Hydraulic motors leave our works full of test oil. We need something to close their two hose ports during painting, storage and shipping, which a fitter can take out by hand and throw in the recycling.

The ports are SAE J1926, 7/8-14 UNF, with full thread to 16.7 mm deep and a seal mouth of about 24 mm at the surface, which must stay clean. They lie in one flat face, 39 mm apart between centres. There is no pressure to hold, only drips, dust and knocks. 6,000 a year.

At 6,000 a year and with no pressure to hold, a moulded polypropylene cap is the cheap answer. PP stands oil and bends under a knock where a brittle plastic would crack.

The shank is 11 mm long, well short of the thread's end, and hollow from below. Its flange is 31 mm wide, so it covers the 24 mm seal mouth all round and still leaves about 8 mm between neighbouring caps for fingers. Forty-eight small ribs round the rim give an oily hand some grip.

A solid head would sink and cool slowly. The top is therefore a 20 mm crown with a 2 mm roof, separated from the rim by an open channel, and most walls stay near 2 mm. Four thin spokes stiffen the rim against the crown. Crown, rim and ribs taper slightly toward the top to leave the mould.

The model, in build123d:

```python
"""Port cap."""

from build123d import *

DRAFT = 1
PORT = dict(d=22.225, pitch=25.4 / 14, core=20.4, seat=23.95, angle=15, seat_depth=2.5, tap=16.7, drill=20)  # SAE J1926-1 7/8-14 UNF
CAP_D, CAP_H, CAP_CROWN_D, CAP_SHANK, CAP_WALL, CAP_RIBS = 31, 10, 20, 11, 2, 48
CAP_SPOKES, CAP_SPOKE_W, CAP_SPOKE_ANGLE = 4, 1.2, 15


def half_section(points):
    with BuildSketch(Plane.XZ) as section:
        with BuildLine():
            Polyline(points, close=True)
        make_face()
    return section.sketch


CAP_OUTLINE = [(0, CAP_H), (CAP_CROWN_D / 2, CAP_H), (CAP_CROWN_D / 2 + 0.3, CAP_WALL), (CAP_D / 2 - 2.2, CAP_WALL), (CAP_D / 2 - 1.9, CAP_H),
               (CAP_D / 2 - 0.6, CAP_H), (CAP_D / 2 - 0.3, 0), (PORT["d"] / 2, 0), (PORT["d"] / 2, 1 - CAP_SHANK), (PORT["d"] / 2 - 1, -CAP_SHANK),
               (CAP_CROWN_D / 2 - 1.4, -CAP_SHANK), (CAP_CROWN_D / 2 - 1.8, CAP_H - CAP_WALL), (0, CAP_H - CAP_WALL)]

with BuildPart() as cap:
    revolve(half_section(CAP_OUTLINE), Axis.Z)
    with Locations((0, 0, (CAP_H - 1) / 2)), PolarLocations(CAP_D / 2 - 0.6, CAP_RIBS):
        Cone(0.7, 0.55, CAP_H - 1)
    with BuildSketch(Plane.XY.offset(CAP_H)):  # spokes tie the crown to the rim
        with PolarLocations((CAP_CROWN_D + CAP_D) / 4 - 1, CAP_SPOKES, CAP_SPOKE_ANGLE):
            Rectangle((CAP_D - CAP_CROWN_D) / 2 - 1, CAP_SPOKE_W)
    extrude(amount=1 - CAP_H, taper=-DRAFT)

result = cap.part
```
